Behind a furnace's instrument panel, a wire loom about 9 mm thick must run level with the controllers' terminals. This part holds it. One is needed for mains and one for signals, so 80 a year.

The datum is the flat sheet on which it stands, midway between two M4 studs 460 mm apart. Their flange nuts are 10 mm across. The terminal screws lie 85.5 mm above that sheet. The loom is tied down at several points, the outermost 203 mm from the middle.

On the line between the studs stand a third M4 stud with its nut, in the middle, and in one of the two places an M5 earth stud with its lug, 130 mm to one side. Both must stay clear. The instruments begin 30 mm beside this line. Nearer still, 11.5 mm beside it, the sheet steps up by 10 mm, and on the other side it ends 9 mm from the line. The load is the wires' weight, and a tug when the panel is drawn 200 mm forward.

A strip folded to a hat shape bridges the middle studs and lifts the loom in one piece. It is laser cut from 2 mm galvanised sheet, which needs no coating afterwards.

The top stands 80 mm high. With half the loom's 9 mm on it, the wires' centre is at 84.5 mm, 1 mm from the level of the terminal screws, so each branch runs straight across. The legs stand 216 mm from the middle. That is outside the last tie at 203 mm, and leaves 230 − 5 − 216 = 9 mm to the nut's flange.

The strip is only 15 mm wide, so a cable tie goes round it anywhere and no slots are needed. It also stays well clear of the instruments. Its feet reach 7.5 mm to either side of the studs' line, so they lie wholly on the sheet and leave 11.5 − 7.5 = 4 mm to the step.

Four bends add up their errors between the feet. The holes are therefore 5.5 mm for M4 studs, which gives 0.75 mm either way.

The model, in CadQuery:

```python
"""Fascia tie bar. A hat whose feet stand on z = 0; its top carries the loom level with the controllers' terminals."""

import cadquery as cq

SIDES = (-1, 1)
PLATE = 2
CLEAR = {3: 3.4, 4: 4.5, 5: 5.5, 6: 6.6, 8: 9}
FASCIA_H = 195
FASCIA_STUD_Y = FASCIA_H / 2 + 13
FASCIA_STUDS = [(x, j * FASCIA_STUD_Y) for j in SIDES for x in (-230, 0, 230)]
FASCIA_BAR_L, FASCIA_BAR_W, FASCIA_BAR_H, FASCIA_BAR_FOOT = 432, 15, 80, 24  # on the fascia's corner studs: mains on the lower one, signals on the upper

leg, toe = FASCIA_BAR_L / 2, FASCIA_BAR_L / 2 + FASCIA_BAR_FOOT
face = [(toe, PLATE), (leg, PLATE), (leg, FASCIA_BAR_H), (-leg, FASCIA_BAR_H), (-leg, PLATE), (-toe, PLATE)]
back = [
    (-toe, 0),
    (-leg + PLATE, 0),
    (-leg + PLATE, FASCIA_BAR_H - PLATE),
    (leg - PLATE, FASCIA_BAR_H - PLATE),
    (leg - PLATE, 0),
    (toe, 0),
]


def at_bend(edge):
    """Whether an edge lies at a bend, not at the tip of a foot."""
    return abs(edge.Center().x) < toe - PLATE


def inside(edge):
    """Whether an edge lies between the levels of the sole and the top."""
    return PLATE / 2 < edge.Center().z < FASCIA_BAR_H - PLATE / 2


bar = cq.Workplane("XZ").polyline(face + back).close().extrude(FASCIA_BAR_W / 2, both=True)

# the four bends: inner radius, then outer radius
bar = bar.edges("|Y").filter(lambda e: at_bend(e) and inside(e)).fillet(PLATE)
bar = bar.edges("|Y").filter(lambda e: at_bend(e) and not inside(e)).fillet(2 * PLATE)

holes = (
    cq.Workplane("XY")
    .pushPoints([(x, 0) for x, _ in FASCIA_STUDS[:3:2]])
    .circle(CLEAR[5] / 2)  # with play for the four bends
    .extrude(PLATE, both=True)
)

result = bar.cut(holes)
```
